A 48 mm cable conduit runs forward past the side of a robot's turning column and needs a rest there. Take the column's axis at floor level as zero. The column offers an upright pad, 250 mm out to the right as one faces forward, with two M10 threads 380 mm up, 24 and 100 mm behind the axis. The conduit has to lie 358 mm out, on a support about 451 mm up, and be strapped down 185 mm behind the axis. Fixed parts of the base reach up to 337 mm, and the bracket sweeps over them. When the robot's arm leans back, a pressure vessel 127 mm across, its middle 250 mm out, comes down from above to 371 mm, about 195 mm behind the axis. The conduit weighs and pulls up to about 50 N, and several times that in an emergency stop. It gets wet. We need 4,000 a year.

The rest lies further out, higher and further back than the pad, so one strip must step in all three directions. I fold it from 5 mm sheet with three bends: a short flange on the pad, a floor running outward, a post rising 92 mm and a shelf on top.

The flange covers only the front 112 mm and the post only the back 130 mm, and the floor between them joins the two. The blank stays in one piece, with no weld. Its underside is at 354.5 mm, which passes the base by 17 mm.

The floor is worst loaded, where only 34 mm are left between the inner corners of its two cuts, and this sets the sheet's thickness. In 3 mm sheet, 50 N at 106 mm makes 104 MPa there, and four times the load about 415 against the steel's 235, so the bracket would bend in an emergency stop. In 5 mm sheet it is 37 MPa, and 150 at four times the load. The pressure vessel still clears the floor by 11 mm and the post by 10. The flange's root bears less: 50 N at 106 mm on a 112 x 5 mm section makes 11 MPa on average, and more at its back end, beyond which the load hangs. Emergency stops are still to be tested. Two slots of 5 x 14 mm in the shelf take the strap. The bracket is small enough to tumble before powder coating.

The model, in FreeCAD:

```python
"""Conduit bracket. Drawn from the front: x across the column, y up, z forward."""

import FreeCAD as App
import Part
from FreeCAD import Vector

BRACKET_PAD = (-62, 374, 120, 40, 250)  # its middle forward and up, width, height, face
CLEAR = {3: 3.4, 4: 4.5, 5: 5.5, 6: 6.6, 8: 9, 10: 11, 12: 13.5, 16: 17.5}
SHEET_T = 5  # 3 would bend in an emergency stop, where the floor is narrowest
BRACKET_X, BRACKET_TIE = (-225, -95, -6), (-185, -358)  # its back, the front of its post, its front; the strap

BRACKET_SCREWS = [(BRACKET_PAD[0] + side * 38, BRACKET_PAD[1] + 6) for side in (1, -1)]


def folded(path, z0, z1):
    """Sheet whose middle follows a path of square bends in the xy plane, with an inside bend radius of one thickness."""
    points = [Vector(x, y, z0) for x, y in path]
    runs = [(b - a).normalize() for a, b in zip(points, points[1:])]
    sides = [Vector(-run.y, run.x, 0) * (SHEET_T / 2) for run in runs]
    steps = [sides[0], *[a + b for a, b in zip(sides, sides[1:])], sides[-1]]
    left = [p + s for p, s in zip(points, steps)]
    right = [p - s for p, s in zip(points, steps)]
    profile = Part.Face(Part.makePolygon([*left, *right[::-1], left[0]]))
    sheet = profile.extrude(Vector(0, 0, z1 - z0))

    inside, outside = [], []
    for a, b, step, run in zip(left[1:-1], right[1:-1], steps[1:-1], runs[1:]):
        turns_left = step.dot(run) > 0
        inside.append(a if turns_left else b)
        outside.append(b if turns_left else a)
    up = Vector(0, 0, (z1 - z0) / 2)
    for bends, radius in ((outside, 2 * SHEET_T), (inside, SHEET_T)):
        edges = [e for e in sheet.Edges if any((e.CenterOfMass - p - up).Length < 0.01 for p in bends)]
        sheet = sheet.makeFillet(radius, edges)
    return sheet


BRACKET_PATH = [(-BRACKET_PAD[4] - SHEET_T / 2, 394), (-BRACKET_PAD[4] - SHEET_T / 2, 357), (-326, 357), (-326, 449), (-384, 449)]  # x, y

bracket = folded(BRACKET_PATH, BRACKET_X[0], BRACKET_X[2])

cuts = [
    Part.makeBox(120, 400, -BRACKET_X[1], Vector(-420, 200, BRACKET_X[1])),
    Part.makeBox(60, 400, 2 * BRACKET_PAD[0] - BRACKET_X[2] - BRACKET_X[0], Vector(-275, 200, BRACKET_X[0])),
]
for x, z in BRACKET_SCREWS:
    cuts.append(Part.makeCylinder(CLEAR[10] / 2, SHEET_T, Vector(-BRACKET_PAD[4] - SHEET_T, z, x), Vector(1, 0, 0)))
for side in (1, -1):
    middle = Vector(BRACKET_TIE[1] + side * 12, BRACKET_PATH[-1][1], BRACKET_TIE[0])
    cuts.append(Part.makeBox(5, 2 * SHEET_T, 14, middle - Vector(2.5, SHEET_T, 7)))  # slots for the strap

for tool in cuts:
    bracket = bracket.cut(tool)

result = bracket
Part.show(result)
```
